On a servo motor each cable ends in a plug that an electrician can unscrew, and this is the plug's hood. It turns the cable from the motor's surface to run along it. The datum is the centre of the receptacle's top face, 21 x 12.4 mm, which lies at least 2.2 above the motor's surface. M2 nuts in it sit at (8.2, -3) and (-8.2, 3); heads of its own screws, up to 4.2 wide, stand up at (8.2, 3) and (-8.2, -3). A contact insert with a collar 8.88 square and 2.4 high, its corner at +x, -y cut off by 1.6 and the other three rounded to a radius of 1, must be held firmly in the hood. A 12 mm square gasket seals below. Cables are 4 to 6 mm thick and enter from the +y side through a bought M10 x 1 gland nut, 14.2 across. The joint must keep out water jets, and 60,000 are made a year.

Jets, a pull on the cable and 60,000 pieces a year lead to a moulding in glass-filled PA6. One slide forms the gland's spigot and its 6.4 mm bore; the M10 thread is chased afterwards.

The gland's axis lies 5.7 mm above the seat. The nut then hangs 1.4 mm below the seat's level and still clears the motor's surface by 0.8 mm. The block is 12.2 mm high, with a room 8 mm square and 10.2 mm high in which the cores turn from the contacts to the gland.

The insert's pocket is 8.8 mm square, 0.08 less than the collar, so it presses in and stays. Its cut corner allows one position only. The flange is 1.8 mm thick, with two holes for M2 screws on one diagonal. On the other its corners are cut away round the receptacle's screw heads, about 0.2 mm clear, so the plug comes off while the receptacle stays sealed.

CAD program (CadQuery, mm):

```python
"""Cable outlet."""

import math
import cadquery as cq

CLEARANCE = {2: 2.4, 3: 3.4, 4: 4.5, 6: 6.6}
OUTLET_BASE, OUTLET_BLOCK, OUTLET_ROOM = (21, 12.4, 1.8), (11.6, 12, 12.2), (8, 10.2)
OUTLET_SCREW_AT = (8.2, 3)
SCREW_NOTCH = 4.7
GLAND_HIGH = 5.7
GLAND_D = 10
GLAND_LONG = 7.5
GLAND_BORE = 6.4
INSERT_SIDE = 8.8
INSERT_HIGH = 2.4


def outlet_screws(hand=1):
    """The receptacle's two screws, or with hand -1 the plug's."""
    return [(way * OUTLET_SCREW_AT[0], way * hand * OUTLET_SCREW_AT[1]) for way in (1, -1)]


def rounded_rect(width, height, radius, at=((0, 0),)):
    """A rectangle with round corners at each of the points."""
    return cq.Sketch().push(list(at)).rect(width, height).reset().vertices().fillet(radius)


def bored(contour):
    """All that lies inside a contour of (radius, distance along the gland)."""
    return (
        cq.Workplane("XY", origin=(0, OUTLET_BASE[1] / 2, GLAND_HIGH))
        .polyline([(0, contour[0][1]), *contour, (0, contour[-1][1])])
        .close()
        .revolve(360, (0, 0), (0, 1))
    )


def keyed_square(side):
    """A terminal insert or its pocket; one corner is cut as a key."""
    h = side / 2
    points = [(-h, -h), (h - 1.6, -h), (h, 1.6 - h), (h, h), (-h, h), (-h, -h)]
    return cq.Sketch().polygon(points).vertices("<X or >Y").fillet(1)


def outlet_core():
    """The seat of the plug's insert, and the room above it in which the cable's cores turn."""
    seat = cq.Workplane("XY").placeSketch(keyed_square(INSERT_SIDE)).extrude(INSERT_HIGH)
    room = cq.Workplane("XY").placeSketch(keyed_square(OUTLET_ROOM[0])).extrude(OUTLET_ROOM[1], taper=0.5)
    return seat.union(room)


def outlet_notches():
    """Two corners of the plug's flange are cut away for the heads of the receptacle's screws."""
    # seen from above the flange and drawn downwards, so y is reversed
    centres = [
        (x + math.copysign(SCREW_NOTCH / 2, x), y + math.copysign(SCREW_NOTCH / 2, y))
        for x, y in outlet_screws(-1)
    ]
    down = cq.Plane(origin=(0, 0, OUTLET_BASE[2]), xDir=(1, 0, 0), normal=(0, 0, -1))
    return (
        cq.Workplane(down)
        .placeSketch(rounded_rect(2 * SCREW_NOTCH, 2 * SCREW_NOTCH, SCREW_NOTCH / 2, centres))
        .extrude(OUTLET_BASE[2] + 1, taper=1)
    )


def gland_bore():
    return bored([(GLAND_BORE / 2 - 0.2, -OUTLET_BASE[1] / 2), (GLAND_BORE / 2, GLAND_LONG)])


base = (
    cq.Workplane("XY")
    .placeSketch(rounded_rect(*OUTLET_BASE[:2], 2))
    .extrude(OUTLET_BASE[2], taper=1)
    .cut(outlet_notches())
)
block = (
    cq.Workplane("XY")
    .placeSketch(rounded_rect(*OUTLET_BLOCK[:2], 1.2, [(0, (OUTLET_BASE[1] - OUTLET_BLOCK[1]) / 2)]))
    .extrude(OUTLET_BLOCK[2], taper=1)
    .faces(">Z")
    .edges()
    .fillet(0.6)
)
gland = bored([(GLAND_D / 2, -1), (GLAND_D / 2, GLAND_LONG - 0.6), (GLAND_D / 2 - 0.6, GLAND_LONG)])
screw_holes = (
    cq.Workplane("XY")
    .pushPoints(outlet_screws(-1))
    .circle(CLEARANCE[2] / 2)
    .extrude(OUTLET_BASE[2])
)

result = (
    base.union(block)
    .union(gland)
    .cut(outlet_core())
    .cut(gland_bore())
    .cut(screw_holes)
)
```
